Two arms, each with a 1 kg weight 83 mm from the axis, turn independently on one fixed tube of 30.94 mm diameter, and something has to keep their bronze-bushed aluminium hubs from rubbing on each other. Along the tube there are 65 mm between two fixed shoulders, of which the arms take 30.5 mm each and two end rings 0.8 mm each. The hubs are 42 mm across, with arms 20 mm wide running out flush from their facing sides; each weight tilts its arm with 0.8 N m, the place is dry and greased, and five robots a year need one each.

The length is a matter of subtraction: 65 - 61 - 1.6 = 2.4 mm are left. A disc of 2 mm leaves 0.4 mm of float for the whole stack. That does not cover every case: to the fine grade of ISO 2768 the 65 mm and the two arms may each be out by 0.15 mm, and the disc and the rings by 0.05 mm each, 0.6 mm in all. So the float is felt for at assembly, and a disc that binds is faced thinner.

The bore is 31.1 mm, loose on the tube, so the disc can turn with either arm and shares the wear between its two faces.

The outside is 50 mm, larger than the hubs. The arms lie flush with the hubs' faces, so the disc also covers the first 4 mm of each arm. With float in the stack, only the upper arm's own weight presses on the disc, about 12 N with its load. The wider rim adds nothing against the tilt: the weights keep the arms at least 59 degrees apart, so below the upper arm the disc itself rests on the lower hub alone, out to 21 mm. There the 12 N meet at most 0.25 of the 0.8 N m. The other 0.55 N m or more is taken by the arm's bush on the tube, with at least 18 N at each end of its 30.5 mm. What the size does give is a flat face for the whole of each hub, and for that 43 mm would be enough.

Stainless 303 turns cleanly and runs well against the bronze bushes. Outside the bushes its faces run on the aluminium of the hubs and arms, which steel would score if dry, so both faces must be kept greased. All edges have a 0.3 mm bevel, so that no burr scores the arms.

CAD program (CadQuery, mm):

```python
"""Parting disc."""

import cadquery as cq

LEAD_IN = 0.3
TUBE_D = 31
SLIP = 0.1
DISC_D = 50
DISC_T = 2


def sleeve(outside, bore, length):
    """A plain sleeve, with a lead-in at each edge."""
    return (
        cq.Workplane("XY")
        .circle(outside / 2)
        .circle(bore / 2)
        .extrude(length)
        .faces("<Z or >Z")
        .edges()
        .chamfer(LEAD_IN)
    )


result = sleeve(DISC_D, TUBE_D + SLIP, DISC_T)
```
